Two of these carry power from a central motor to the rear wheels of a small car that also flies, so 600 a year. Distances are from the car's centre plane, outward.

On the motor's side is a turning cup of 3.2 mm bore, from 22 to 29 mm, with a slot across it 1.7 mm wide and 5 mm deep from its mouth. It should drive the part but leave it free to slide and tilt, since the frame bends. At the wheel, an oil-filled bush of 3.05 mm bore runs from 130.5 to 134.5 mm. A moulded pinion follows, from 134.7 to 142.9 mm, with a 2.92 mm bore that has a flat. The space ends at 145 mm.

Speed is 7,000 rpm. If one wheel stalls, the full 0.1 N·m can come through one side. Grass may be damp.

Ground stainless rod of 3 mm already has the surface and size that the bush needs, and it stands the damp. So the axle is sawn to 121 mm and only its ends are worked.

It starts 1.5 mm short of the cup's floor. A 1.5 mm hole, 2.5 mm from that end, takes a cross pin that drives in the cup's slot. The pin lies 1.25 mm short of the slot's floor, and that is the room to slide inward. This is the weakest section: 5.3 - 2.25 = 3.05 mm³ in torsion, so 0.1 N·m gives about 33 MPa, far below what the steel bears.

At the other end a flat 0.5 mm deep and 9.8 mm long drives the pinion, which is pressed on. The flat starts at 134.7 mm, just past the bush, so the journal stays fully round and keeps its oil film.

Between cup and bush the rod spans some 106 mm. It would whirl at about 30,000 rpm, four times its top speed. Bevels of 0.5 mm lead both ends in.

CAD program (FreeCAD, mm):

```python
"""Axle. Its inner end is z = 0. It rests on two points, the sleeve's cup and the wheel's bush, and so follows the arm as that bends."""

import FreeCAD as App
import Part
from FreeCAD import Vector

TRACK = 276
WHEEL_Y = TRACK / 2
PLATE_GAP = 10
LEAD_IN = 0.5
SHAFT_D = 3
FLAT, AXLE_START, AXLE_END = 0.5, 23.5, 144.5
CROSS_PIN = (1.5, 6)
CROSS_PIN_Y = 26
AXLE_BUSH_FLANGE = (8, 1.5)
PINION_IN = PLATE_GAP / 2 - AXLE_BUSH_FLANGE[1] - 0.2  # from the wheel's plane to the hub's inner end, where the axle's flat begins
AXLE_FLAT = AXLE_END - WHEEL_Y + PINION_IN

length = AXLE_END - AXLE_START
axle = Part.makeCylinder(SHAFT_D / 2, length)
axle = axle.makeChamfer(LEAD_IN, [e for e in axle.Edges if isinstance(e.Curve, Part.Circle)])

# under the pinion only: the journal beside it is round
flat = Part.makeBox(1, SHAFT_D, AXLE_FLAT, Vector(SHAFT_D / 2 - FLAT, -SHAFT_D / 2, length - AXLE_FLAT))
axle = axle.cut(flat)

cross_hole = Part.makeCylinder(CROSS_PIN[0] / 2, 2 * SHAFT_D, Vector(-SHAFT_D, 0, CROSS_PIN_Y - AXLE_START), Vector(1, 0, 0))
axle = axle.cut(cross_hole)

result = axle
Part.show(result)
```
